Design the piece that joins a server slide to the front rack post. The datum is the post's rear face; heights are from the server's side.

- Post: 9.5 mm square holes centred 15.875 mm either side of the centre line, at height 17.55; flange up to 2.5 mm.
- An M5 screw at the centre, same height, pulls the bracket to the post.
- Slide: a C-shaped rail, 39.3 mm wide, top at 9.9, starting 31 mm behind the post, with 4.1 mm holes at 47 and 144.
- A latch spring sits flat at height 14.3, on 2.5 mm rivets 8 mm off centre at 18.4. Its fork, 6.6 mm wide, passes down at 12.4 to 13.2.
- A moulded slider runs along the members that enter the post, and hooks behind them at 25.
- Load: 321 N across the rail, at the post.
- Needed: 100,000 a year, for dry indoor use.

The 321 N has to pass from the post's holes to a rail that lies lower, so I fold one piece from 1.2 mm HC340LA in a progressive die and zinc plate it. A channel 42 mm wide wraps the rail, with lips hooked under its sides. A ramp lifts the sheet to a deck at 14.3, where two prongs stand up and run 9 mm ahead of the seat.

The prongs' outer faces are 40.8 mm apart, against 41.25 mm across the holes. Each keeps a lip of the deck and so is an angle: 321 × 1.25 / 3.4 gives about 120 MPa at the seat. They run back to 25, as the slider's guide and stop. But the slits beside the screw tab leave each prong on a narrow strip of the deck as far back as 6.6, where the angle's lip is 6.6 mm wide: 321 × 7.85 / 12.8 gives about 197 MPa. DC01 is sure of only 140 MPa, so in that steel the prongs might bend for good under the load. HC340LA yields at 340 MPa or more, and so holds them at the same thickness. It springs back further than DC01, so the die has to overbend it more.

The nearer rivet takes 321 × 145 / 97 = 480 N, or 38 MPa in shear. A long rib stiffens the web between the rivets. The two dimples on the ramp stop short of its bends and add little. The screw tab has an extruded collar, which gives 2.5 mm of thread. Its legs step down 1.7 mm to keep their bend clear of that collar.

CAD program (FreeCAD, mm):

```python
"""Front bracket."""

import math

import FreeCAD as App
import Part
from FreeCAD import Vector

HOLE, HOLE_PITCH, COLUMN_Z = 9.5, 31.75, (465.1 - 430) / 2
OUTER_TOP = 9.9
BRACKET_T = 1.2  # HC340LA sheet, as DC01 might yield beside the tab's slits
BRACKET_R = 0.8
BRACKET_W = 42
FRONT_L = 152
CHANNEL_Y = 38
RAMP_FOOT, RAMP_HEAD, DECK_TOP = 36.5, 28.5, 14.3
PRONG_X, PRONG_TOP, PRONG_L, PRONG_END, PRONG_LIP, PRONG_R = (HOLE_PITCH + HOLE) / 2 - 0.225, 21.9, 9, 25, 17, 2.5
DECK_X = PRONG_X - BRACKET_T - BRACKET_R
TAB_W, TAB_TOP, TAB_R = 25, 23, 2
TAB_THREAD, COLLAR_H = 5, 1.3  # M5 rack screw
TAB_ROOT, TAB_DROP, SLIT_W = 6.6, 1.7, 1.3  # the tab's root steps down to keep its bend clear of the collar
DART_X, DART_D, DART_H = 10, 2, 0.7
RIB_Y, RIB_L, RIB_W, RIB_H = 96.5, 78, 1.6, 0.8
DOME_YS = (47, 144)
SHANK_HOLE = 4.1
HOOK_T = 0.8
HOOK_R = 1.2
HOOK_Y = 14.4
HOOK_END = 22.4
FORK_W = 6.6
FORK_Y = HOOK_Y - HOOK_R - HOOK_T
WELL_W, WELL_Y = FORK_W + 0.6, FORK_Y - 0.4  # the deck's window for the fork
HOOK_RIVETS = [(side * 8, (HOOK_Y + HOOK_END) / 2) for side in (-1, 1)]
RIVET_HOLE = 2.6
DECK_Z = DECK_TOP - BRACKET_T / 2
TAB_FOLD = [(TAB_ROOT, DECK_Z), (3.6 + TAB_DROP, DECK_Z, 0.6), (3.6, DECK_Z - TAB_DROP, 0.6), (BRACKET_T / 2, DECK_Z - TAB_DROP, 0.6), (BRACKET_T / 2, TAB_TOP)]
PRONG_FOLD = [(PRONG_LIP, DECK_Z), (PRONG_X - BRACKET_T / 2, DECK_Z, BRACKET_R), (PRONG_X - BRACKET_T / 2, PRONG_TOP)]


def channel_fold():
    """A bracket's channel, whose lips hook under the outer rail's raceways."""
    z, lip = OUTER_TOP + BRACKET_T / 2, ((BRACKET_W - BRACKET_T) / 2, 3.1, BRACKET_T)
    return [(0, z), (lip[0], z, BRACKET_T), lip, (lip[0] - 1.55, 0.7)]


def spine_fold():
    """A bracket from the side: web, ramp and deck."""
    z = channel_fold()[0][1]
    return [(CHANNEL_Y, z), (RAMP_FOOT, z, BRACKET_R), (RAMP_HEAD, DECK_Z, BRACKET_R), (0, DECK_Z)]


def legs(fold, t):
    """Each straight of a fold: where it starts, its direction and length."""
    points = [Vector(p[0], p[1], 0) for p in fold]
    ways = [(b - a).normalize() for a, b in zip(points, points[1:])]
    backs = [0]
    for a, b, p in zip(ways, ways[1:], fold[1:]):
        backs.append((p[2] + t / 2) * math.tan(a.getAngle(b) / 2))
    backs.append(0)
    return [(points[i] + way * backs[i], way, (points[i + 1] - points[i]).Length - backs[i] - backs[i + 1]) for i, way in enumerate(ways)]


def bent(fold, t):
    """The face of a strip of thickness t, bent to a fold in the XY plane."""
    sides = []
    for side in (-t / 2, t / 2):
        edges = []
        for at, way, length in legs(fold, t):
            start = at + Vector(-way.y, way.x, 0) * side
            if edges:
                turn = math.atan2(last_way.cross(way).z, last_way.dot(way))
                chord = start - end
                middle = (start + end) * 0.5 + Vector(chord.y, -chord.x, 0) * (math.tan(turn / 4) / 2)
                edges.append(Part.Arc(end, middle, start).toShape())
            end = start + way * length
            edges.append(Part.makeLine(start, end))
            last_way = way
        sides.append(edges)
    there, back = sides
    foot, head = [Part.makeLine(there[i].Vertexes[i].Point, back[i].Vertexes[i].Point) for i in (0, -1)]
    return Part.Face(Part.Wire(there + [head] + back[::-1] + [foot]))


def section(fold, t, y0, y1):
    """A strip with its fold in XZ, from y0 to y1."""
    face = bent(fold, t)
    face.Placement = App.Placement(Vector(0, y0, 0), App.Rotation(Vector(1, 0, 0), 90))
    return face.extrude(Vector(0, y1 - y0, 0))


def profile(fold, t, width):
    """A strip with its fold in YZ, centred on x = 0."""
    face = bent(fold, t)
    face.Placement = App.Placement(Vector(-width / 2, 0, 0), App.Rotation(Vector(1, 1, 1), 120))
    return face.extrude(Vector(width, 0, 0))


def round_top(strip, top, radius):
    """Round the two upper corners of an upright strip."""
    corners = [e for e in strip.Edges if e.BoundBox.ZMin > top - 0.01 and e.Length < 2 * BRACKET_T]
    return strip.makeFillet(radius, corners)


def both_sides(shape):
    """A shape together with its mirror image across x = 0."""
    return shape.fuse(shape.mirror(Vector(0, 0, 0), Vector(1, 0, 0))).removeSplitter()


def window(width, y0, y1):
    """A cutter for an opening in the deck."""
    return Part.makeBox(width, y1 - y0, DECK_TOP, Vector(-width / 2, y0, 0))


def emboss(at, up, length, width, height, t, sign=1):
    """A rib or dimple with walls at 45 degrees, standing on the sheet: its outside, or with sign -1 the hollow under it."""
    r = width / 2
    if length > width:
        run = length - width
        corners = [(-r - height, 0), (r + height, 0), (r, height), (-r, height), (-r - height, 0)]
        outline = Part.makePolygon([Vector(x, -run / 2, z) for x, z in corners])
        bar = Part.Face(outline).extrude(Vector(0, run, 0))
        end = Part.makeCone(r + height, r, height, Vector(0, run / 2, 0), Vector(0, 0, 1), 180)
        form = bar.fuse([end, end.rotated(Vector(0, 0, 0), Vector(0, 0, 1), 180)]).removeSplitter()
    else:
        form = Part.makeCone(r + height, r, height)
    base = at if sign > 0 else at - up * t
    form.Placement = App.Placement(base, App.Rotation(Vector(0, 0, 1), up))
    return form


def dart_place():
    """The middle of the ramp's upper face, and its normal."""
    at, way, length = legs(spine_fold(), BRACKET_T)[1]
    up = Vector(way.y, -way.x, 0)
    middle = at + way * (length / 2) + up * (BRACKET_T / 2)
    return Vector(0, middle.x, middle.y), Vector(0, up.x, up.y)


def bracket(length):
    """Channel, ramp, deck, two prongs for the square holes, and the tab with its M5 collar."""
    t = BRACKET_T
    tab = round_top(profile(TAB_FOLD, t, TAB_W), TAB_TOP, TAB_R)
    collar = Part.makeCylinder((TAB_THREAD + t) / 2, t + COLLAR_H, Vector(0, 0, COLUMN_Z), Vector(0, 1, 0))
    thread = Part.makeCylinder(TAB_THREAD / 2, 2 * (t + COLLAR_H), Vector(0, -(t + COLLAR_H), COLUMN_Z), Vector(0, 1, 0))
    prongs = both_sides(round_top(section(PRONG_FOLD, t, -PRONG_L, PRONG_END), PRONG_TOP, PRONG_R))
    channel = both_sides(section(channel_fold(), t, CHANNEL_Y, length))
    middle, up = dart_place()
    darts = [middle + Vector(x, 0, 0) for x in (-DART_X, DART_X)]
    domes = [emboss(at, up, DART_D, DART_D, DART_H, t) for at in darts]
    hollows = [emboss(at, up, DART_D, DART_D, DART_H, t, -1) for at in darts]
    rivets = [Part.makeCylinder(RIVET_HOLE / 2, t, Vector(x, y, DECK_TOP - t)) for x, y in HOOK_RIVETS]

    body = profile(spine_fold(), t, 2 * DECK_X)
    body = body.cut([window(TAB_W + 2 * SLIT_W, 0, TAB_ROOT), window(WELL_W, WELL_Y, HOOK_Y)])
    for piece in [tab, collar, prongs, channel] + domes:
        body = body.fuse(piece).removeSplitter()
    return body.cut([thread] + hollows + rivets)


top = OUTER_TOP + BRACKET_T
rib_place = Vector(0, RIB_Y, top)
up = Vector(0, 0, 1)
rib = emboss(rib_place, up, RIB_L, RIB_W, RIB_H, BRACKET_T)
groove = emboss(rib_place, up, RIB_L, RIB_W, RIB_H, BRACKET_T, -1)
shanks = [Part.makeCylinder(SHANK_HOLE / 2, BRACKET_T, Vector(0, y, OUTER_TOP)) for y in DOME_YS]
result = bracket(FRONT_L).fuse(rib).cut([groove] + shanks).removeSplitter()
Part.show(result)
```
